- Neighbour: an aluminium bearing stub in a robot's wrist joint, with a 20 mm bore 15.5 mm long. Datum: its outer face, z = 0; the bore runs to z = −15.5.
- Job: guards two cables, each 3.5 mm thick, from the metal edges of that bore. They lie side by side, and wind and unwind as the wrist bends ±120°.
- The cables' plugs, up to 5.2 × 5.2 and 4.2 × 6.6 mm without their catches, are drawn through one at a time.
- Screw heads on the outer face leave a circle of 39 mm free.
- Behind the stub, a circle of 25 mm is free to z = −20.
- It is fitted by hand from the outer face, and must stay in without screws or glue.
- Indoors, 5 to 50 °C, dry. 200 a year.

The cables move against this part all day, so it is acetal, which is smooth and springy enough to snap into place. It is turned in one piece from bar.

The body is 19.8 mm across and 15.7 mm long between its two stops, so it sits in the 20 mm bore with 0.1 mm a side and 0.2 mm of end play. A 1 mm wall leaves a 17.8 mm way, ample for the pair of cables and for each plug.

On the inner end a barb of 20.8 mm, chamfered by 0.7 mm, is squeezed by 0.8 mm as it passes the bore. A closed ring would take some 700 N to push in, about seven times what a thumb gives. So six slots, 1 mm wide and 12 mm long, are sawn from the inner end, evenly spaced and deburred: the barb bends in on six fingers at about 40 N, and the slots are too narrow for a cable. The bending strains the fingers' roots by less than 2 %, acceptable for acetal in a single push. Behind the stub the barb springs out and holds.

On the outer end a collar of 23.8 × 1.5 mm stops it and covers the stub's edge. The cables bend over this end, so its bore has a 1.2 mm chamfer; the inner end has 0.4 mm.

CAD program (build123d, mm):

```python
"""J5 stub liner. The stub's outer face, the brief's datum, is at z = 3.5 here; +z points outward."""

from dataclasses import dataclass
from build123d import *

J2_X, J2_Z = 35, 360
UPPER_ARM_LENGTH = 235
DRIVE, IDLE = 1, -1
FORK_PLAY = 0.5  # between a link and each cheek of its fork


@dataclass(frozen=True)
class Fork:
    """A forked link and its pair of covers."""
    chain: tuple  # outline, anticlockwise: a circle (x, z, r), the radius that joins it to the next, ...; hollow radii are negative
    gap: float  # half the room between the cheeks
    half: float  # half the width over the cheeks
    screws: tuple
    crown: float  # height of the cover
    step: tuple  # circle of the curved step; the cover is lower inside it
    drop: float


BARREL, BARREL_R = (-55.5, 119), 58
HUB2_R, HUB3_R, HUB5_R = 62, 53, 40
SHOULDER_BOTTOM = 192
SHOULDER_FORK = Fork(
    chain=((-56, SHOULDER_BOTTOM + 8, 8), 0, (60, SHOULDER_BOTTOM + 12, 12), 600, (94, 298, -23), 0, (J2_X, J2_Z, HUB2_R), -70, (-4, 250, 60), 0),
    gap=33, half=63, screws=((J2_X, 418.5), (-35, 301), (-59.5, 218), (64, 204), (66, 301)), crown=23, step=(245, 168, 238), drop=1.5)
UPPER_FORK = Fork(
    chain=((*BARREL, BARREL_R), -120, (0, UPPER_ARM_LENGTH, HUB3_R), 370),
    gap=45.5, half=70, screws=((-57, 238), (-106.5, 132), (-4.5, 110), (23, 187)), crown=23, step=(204, -79.5, 336.5), drop=1.5)
FORE_FORK = Fork(
    chain=((-147, 0, 44), -380, (0, 0, HUB5_R), 1000),
    gap=34.5, half=46, screws=((-133, 38), (-8.5, 35.5), (-15, -33), (-129, -34.5)), crown=22, step=(20, 120.5, 161), drop=0.8)
SHOULDER_TRAYS = {DRIVE: 51, IDLE: 39}  # floors
NECK_HALF = SHOULDER_FORK.gap - FORK_PLAY
UPPER_TRAYS = {DRIVE: 57, IDLE: 51.5}  # floors
ELBOW_HALF = UPPER_FORK.gap - FORK_PLAY
FORE_TRAY = 39
WRIST_HALF = FORE_FORK.gap - FORK_PLAY
IDLE_BEARINGS = {2: (70, 90, 10), 3: (55, 72, 9), 5: (25, 37, 7)}  # bore, outside, width
STUBS = {2: (108, 4.5, 92, 63), 3: (89, 3.5, 76, 49), 5: (52, 3.5, 38, 20)}  # flange diameter and thickness, pilot, bore
LINER_WALL, LINER_PLAY, LINER_COLLAR, LINER_NOSE, LINER_BARB = 1, 0.1, (2, 1.5), 2, 0.4  # snap-in guards in the stubs' bores
LINER_SLOTS = (6, 1, 12)  # from the inner end, so that the barb bends in on fingers: count, width, length
STUB_REACH = {2: SHOULDER_TRAYS[IDLE] - NECK_HALF, 3: UPPER_TRAYS[IDLE] - ELBOW_HALF, 5: FORE_TRAY - WRIST_HALF}


def chamfered(profile):
    """The corners (r, z) of a turned profile; a third number chamfers its corner."""
    corners = []
    for before, corner, after in zip(profile[-1:] + profile[:-1], profile, profile[1:] + profile[:1]):
        here = Vector(*corner[:2])
        cuts = [here + (Vector(*p[:2]) - here).normalized() * corner[2] for p in (before, after)] if len(corner) > 2 else [here]
        corners += [(p.X, p.Y) for p in cuts]
    return corners


def half_section(profile):
    return Face(Wire.make_polygon([(r, 0, z) for r, z in chamfered(profile)]))


def liner_groove(n):
    """Where the stub lies, between the liner's barb and its collar."""
    return STUBS[n][3] / 2 - LINER_PLAY, -STUB_REACH[n] - IDLE_BEARINGS[n][2] - 2 * LINER_PLAY, STUBS[n][1]


def liner_profile(n):
    r, low, high = liner_groove(n)
    bore, barb, collar, top = r - LINER_WALL, r + LINER_PLAY + LINER_BARB, r + LINER_COLLAR[0], high + LINER_COLLAR[1]
    return [(bore, low - LINER_NOSE, 0.4), (barb, low - LINER_NOSE, 0.7), (barb, high), (collar, high), (collar, top), (bore, top, 1.2)]


profile = liner_profile(5)
groove = liner_groove(5)

floor, low, high = groove
with BuildPart() as part:
    revolve(half_section(profile), Axis.Z)
    revolve(half_section([(floor, low), (2 * floor, low), (2 * floor, high), (floor, high)]), Axis.Z, mode=Mode.SUBTRACT)
    count, width, length = LINER_SLOTS
    with BuildSketch(Plane.XY.offset(low - LINER_NOSE)):
        with PolarLocations(floor, count):
            Rectangle(floor, width)
    extrude(amount=length, mode=Mode.SUBTRACT)

result = part.part
```
